Design the hollow spindle of a hand-turned collet indexer; heights run from its rear end. A 5C collet (31.75 mm body, 10° a side to a 37.3 mm mouth, 3.2 mm keyway) enters the front. A 35 mm draw tube reaches up to 84 mm, and its closer presses on the rear end with 5 kN. The spindle enters an iron housing from the front: 45 mm bore from 26 to 88, oiled through a hole at 62, then opening 30° a side to 94. An index plate with a 44 mm bore sits from 7 to 26, keyed for 30 N m and held by an M42 x 1 nut. A split collar, 59 mm in the bore, reaches up to 109; its pawl, centred at 102.5, pushes the spindle in 15° steps. Chucks screw onto a 2-3/16 in x 10 nose. Cuts push with 1,000 N, in coolant. Yearly need: 500.

It must be hard where it slides and grips but tough at its threads. So it is turned from 16MnCr5, case-hardened with the threads kept soft, and ground on plate seat, journal, cone and collet seat.

The diameters climb from the rear, 42, 44, 45, 53 and 58 mm, to a 68 mm shoulder, so it slides in from the front. The shoulder covers the collar's bore and sheds coolant. An O-ring groove in the cone guards the bearing, and an oil way feeds the cone.

The pawl pushes 24 radial flanks cut into the 58 mm diameter. A pressed-in dowel will enter the collet's keyway.

The wall is thin at the plate. A low 8 x 5 key, sunk 2.8 mm, leaves 1.7 mm over the 35 mm bore; the 4 mm depth for an 8 x 7 key would leave 0.5. The closer's 5 kN on the rear end face, 36 to 40.5 mm across, is only 18 MPa.

CAD program (CadQuery, mm):

```python
"""Spindle, from its rear end; BOSS_TOP and OILER_Z are heights in the housing, where that end lies at SPINDLE_Z."""

from math import cos, radians, sin, tan
import cadquery as cq


def polar(r, angle):
    return r * cos(radians(angle)), r * sin(radians(angle))


def slope(angle):
    return tan(radians(angle))


PLAY, TIGHT = 0.04, 0.02  # running and press fits, on the diameter
FINE = 0.01  # the same for the fits that set the division, which are ground to match
DIVISIONS = 24
BOSS_TOP = 138
JOURNAL_D, CONE_ANGLE = 45, 30  # plain bearing with a taper seat
OILER_Z = 112
SPINDLE_Z, SPINDLE_L = 50, 151
COLLET_BORE, COLLET_MOUTH, COLLET_ANGLE = 31.76, 37.3, 10  # 5C collet seat
COLLET_CONE = SPINDLE_L - (COLLET_MOUTH - COLLET_BORE) / 2 / slope(COLLET_ANGLE)
NOSE_EDGE = 0.3  # chamfer on the seat's mouth and the face hole
COLLET_LIP = COLLET_MOUTH - 2 * NOSE_EDGE * slope(COLLET_ANGLE)
COLLET_KEY_D = 3.175
COLLET_KEY_Z = 97
NOSE_D = 55.56
NOSE_FROM = 138
PILOT_D, PILOT_TO, NOSE_RELIEF_D = 56, 133, 52
SHOULDER_D, SHOULDER_FROM, SHOULDER_TO = 68, 109.5, 120
FACE_HOLE_AT, FACE_HOLE_D, FACE_HOLE_DEPTH = polar(22.5, 158), 5, 3
RATCHET_D, RATCHET_ROOT_D, TEETH_FROM, TEETH_TO, GAP_ANGLE, NECK_D = 58, 54.2, 99.5, 105.5, 82, 53
CONE_FROM = BOSS_TOP - SPINDLE_Z
CONE_TO = CONE_FROM + (NECK_D - JOURNAL_D + FINE) / 2 / slope(CONE_ANGLE)
SEAL_D = 47
SEAL_GROOVE = (CONE_FROM + 3.3, CONE_FROM + 5.8)
SEAT_D, SEAT_FROM, JOURNAL_FROM, TUBE_BORE_TO = 44, 10, 27, 91  # the nut draws the plate onto a tight seat
NUT_THREAD = 42
NUT_THREAD_TO = 7.5
NUT_RELIEF_D = 40.5
OIL_GROOVE_D, OIL_GROOVE = 43.5, (OILER_Z - SPINDLE_Z - 3, OILER_Z - SPINDLE_Z + 3)
OIL_WAY_W, OIL_WAY_TO = 4.8, CONE_FROM - 0.5  # leads the oil on to the taper seat
FEATHER_W, FEATHER_H, FEATHER_L, FEATHER_Z, FEATHER_FLOOR = 8, 5, 16, 17.5, 19.2  # DIN 6885 low key, to suit the thin wall
PAWL_ANGLE = 35
LOST_MOTION = 2
TUBE_D = 35


def turned(outside, inside):
    """A round piece; both outlines are (diameter, height), from the bottom up."""
    points = [(d / 2, z) for d, z in [*outside, *reversed(inside)]]
    return cq.Workplane("XZ").polyline(points).close().revolve(360, (0, 0), (0, 1))


def groove(small_d, large_d, start, end):
    return turned([(large_d, start), (large_d, end)], [(small_d, start), (small_d, end)])


SPINDLE_REAR = [(NUT_RELIEF_D, 0), (NUT_THREAD, 0.75), (NUT_THREAD, SEAT_FROM), (SEAT_D - 1, SEAT_FROM),
                (SEAT_D + FINE, SEAT_FROM + 1), (SEAT_D + FINE, JOURNAL_FROM), (JOURNAL_D - FINE, JOURNAL_FROM + 1),
                (JOURNAL_D - FINE, CONE_FROM), (NECK_D, CONE_TO), (NECK_D, TEETH_FROM), (RATCHET_D, TEETH_FROM),
                (RATCHET_D, SHOULDER_FROM), (SHOULDER_D - 1, SHOULDER_FROM), (SHOULDER_D, SHOULDER_FROM + 0.5)]
SPINDLE_NOSE = [(SHOULDER_D, SHOULDER_TO - 0.5), (SHOULDER_D - 1, SHOULDER_TO), (PILOT_D - PLAY, SHOULDER_TO),
                (PILOT_D - PLAY, PILOT_TO), (NOSE_D, PILOT_TO + 1), (NOSE_D, SPINDLE_L - 1.8), (NOSE_RELIEF_D, SPINDLE_L)]
SPINDLE_BORE = [(TUBE_D + 1, 0), (TUBE_D, 0.5), (TUBE_D, TUBE_BORE_TO), (COLLET_BORE, TUBE_BORE_TO + 1.5),
                (COLLET_BORE, COLLET_CONE), (COLLET_LIP, SPINDLE_L - NOSE_EDGE), (COLLET_LIP + 2 * NOSE_EDGE, SPINDLE_L)]

spindle = (
    turned(SPINDLE_REAR + SPINDLE_NOSE, SPINDLE_BORE)
    .cut(groove(NUT_RELIEF_D, SHOULDER_D, NUT_THREAD_TO, SEAT_FROM))
    .cut(groove(OIL_GROOVE_D, SHOULDER_D, *OIL_GROOVE))
    .cut(groove(SEAL_D, SHOULDER_D, *SEAL_GROOVE))
    .cut(groove(NECK_D, SHOULDER_D, TEETH_TO, SHOULDER_FROM))
    .cut(groove(NOSE_RELIEF_D, SHOULDER_D, PILOT_TO, NOSE_FROM))
)

# The pawl pushes the radial flank of a gap, and slides back up the long one
gap = (
    cq.Workplane("XY", origin=(0, 0, TEETH_FROM))
    .polyline([(0, 0), polar(7.5, -GAP_ANGLE), (4, 0)])
    .close()
    .extrude(TEETH_TO - TEETH_FROM)
    .val()
)
gaps = (
    cq.Workplane("XY")
    .polarArray(RATCHET_ROOT_D / 2, PAWL_ANGLE + LOST_MOTION, 360, DIVISIONS)
    .eachpoint(lambda loc: gap.moved(loc), True)
)
spindle = spindle.cut(gaps)

feather_seat = (
    cq.Workplane("XZ", origin=(0, -FEATHER_FLOOR, FEATHER_Z))
    .slot2D(FEATHER_L, FEATHER_W, 90)
    .extrude(FEATHER_H)
)
oil_way = (
    cq.Workplane("XZ", origin=(0, -OIL_GROOVE_D / 2, (OIL_GROOVE[1] + OIL_WAY_TO) / 2))
    .slot2D(OIL_WAY_TO - OIL_GROOVE[1] + OIL_WAY_W, OIL_WAY_W, 90)
    .extrude(NECK_D)
)
collet_key_hole = (
    cq.Workplane("XZ", origin=(0, 0, COLLET_KEY_Z))
    .circle((COLLET_KEY_D - TIGHT / 2) / 2)
    .extrude(NECK_D)
)
spindle = spindle.cut(feather_seat).cut(oil_way).cut(collet_key_hole)

result = (
    spindle.copyWorkplane(cq.Workplane("XY", origin=(0, 0, SPINDLE_L)))
    .pushPoints([FACE_HOLE_AT])
    .cskHole(FACE_HOLE_D, FACE_HOLE_D + 2 * NOSE_EDGE, 90, FACE_HOLE_DEPTH)
)
```
